Job: carry two battery packs on top of a spraying multirotor, and keep them there through a rough landing.

Each pack is 65 wide, 195 long, 75 high and 2.05 kg, with soft cells inside. They lie side by side, centred 33.5 left and right of the middle. A 3 mm foam pad goes under them and 3 mm foam at each end. Two hook-and-loop straps, 20 x 1.5, go round both packs, 76 in front of and behind the middle.

The tray stands on four spacers, 6 in diameter, at ±60, ±60, each with an M3 screw down its middle. Allow three times the packs' weight downward, and the same lengthwise. Nothing hard may touch a pack from below. Chemical mist and wash water reach it. Quantity: 200 a year.

Lengthwise, each pack can push with 2.05 x 3 x 9.81 = 60 N, and straps alone would let it creep. So each pack gets a bent lip at both ends, 30 wide and 16 high. The lip's face lies 100.5 from the middle, which leaves exactly the 3 mm of foam. The push bends the lip's foot to about 30 MPa.

I cut 2 mm 5052-H32 by laser and bend it on a 2 mm inner radius, which this alloy takes without cracking. The floor is 132 wide, as wide as the two packs. Slotted ears stand out beyond it, so each strap drops straight down the pack's side into a 22 x 3 slot and runs on under the floor.

The screws are countersunk flush, away from the cells. Six rounded windows lighten the floor. It is tumbled and anodised.

The part in build123d (millimetres):

```python
"""Battery tray. A bent lip stops each end of each pack. Its screws lie flush, away from the soft cells."""

from build123d import *

PLATE = 2
M3_CLEAR = 3.4
M3_SINK = 6.72
PAD = 3
STANDOFF_AT = 60
PACK_W = 65
PACK_X = 33.5
PACK_L = 195  # 180 of cells and 15 for the protection board
TRAY_W = 2 * PACK_X + PACK_W
LIP_Y, LIP_W, LIP_H = PACK_L / 2 + PAD, 30, 16  # the tray's padded end stops
TRAY_L = 2 * (LIP_Y - PLATE)
STRAP_Y = 76
STRAP_SLOT_L, STRAP_SLOT_W, STRAP_BAR = 22, 3, 4


def tray_outline():
    with BuildSketch() as outline:
        RectangleRounded(TRAY_W, TRAY_L, 5)
        with GridLocations(2 * PACK_X, 60, 2, 3):
            RectangleRounded(32, 48, 8, mode=Mode.SUBTRACT)
    return outline.sketch


def tray_floor():
    """With a slotted ear at each side for each strap."""
    with BuildSketch() as floor:
        add(tray_outline())
        with GridLocations(TRAY_W, 2 * STRAP_Y, 2, 2):
            RectangleRounded(2 * (STRAP_SLOT_W + STRAP_BAR), STRAP_SLOT_L + 2 * STRAP_BAR, 3)
        with GridLocations(TRAY_W + STRAP_SLOT_W, 2 * STRAP_Y, 2, 2):
            RectangleRounded(STRAP_SLOT_W, STRAP_SLOT_L, 0.9, mode=Mode.SUBTRACT)
    return floor.sketch


def tray_lip():
    """An end stop, from the end of its bend upward."""
    with BuildSketch() as lip:
        Rectangle(LIP_W, LIP_H - 2 * PLATE, align=(Align.CENTER, Align.MIN))
        fillet(lip.vertices().group_by(Axis.Y)[-1], 3)
    return lip.sketch


with BuildPart() as lip:
    with BuildSketch(Plane.XZ.offset(-TRAY_L / 2)):
        Rectangle(LIP_W, PLATE, align=(Align.CENTER, Align.MIN))
    revolve(axis=Axis((0, TRAY_L / 2, 2 * PLATE), (1, 0, 0)), revolution_arc=90)
    extrude(Pos(0, LIP_Y, 2 * PLATE) * Rot(90, 0, 0) * tray_lip(), amount=-PLATE)
with BuildPart() as tray:
    extrude(tray_floor(), amount=PLATE)
    with PolarLocations(0, 2), GridLocations(2 * PACK_X, 0, 2, 1):
        add(lip.part)
    with Locations((0, 0, PLATE)), GridLocations(2 * STANDOFF_AT, 2 * STANDOFF_AT, 2, 2):
        CounterSinkHole(M3_CLEAR / 2, M3_SINK / 2, counter_sink_angle=90)

result = tray.part
```
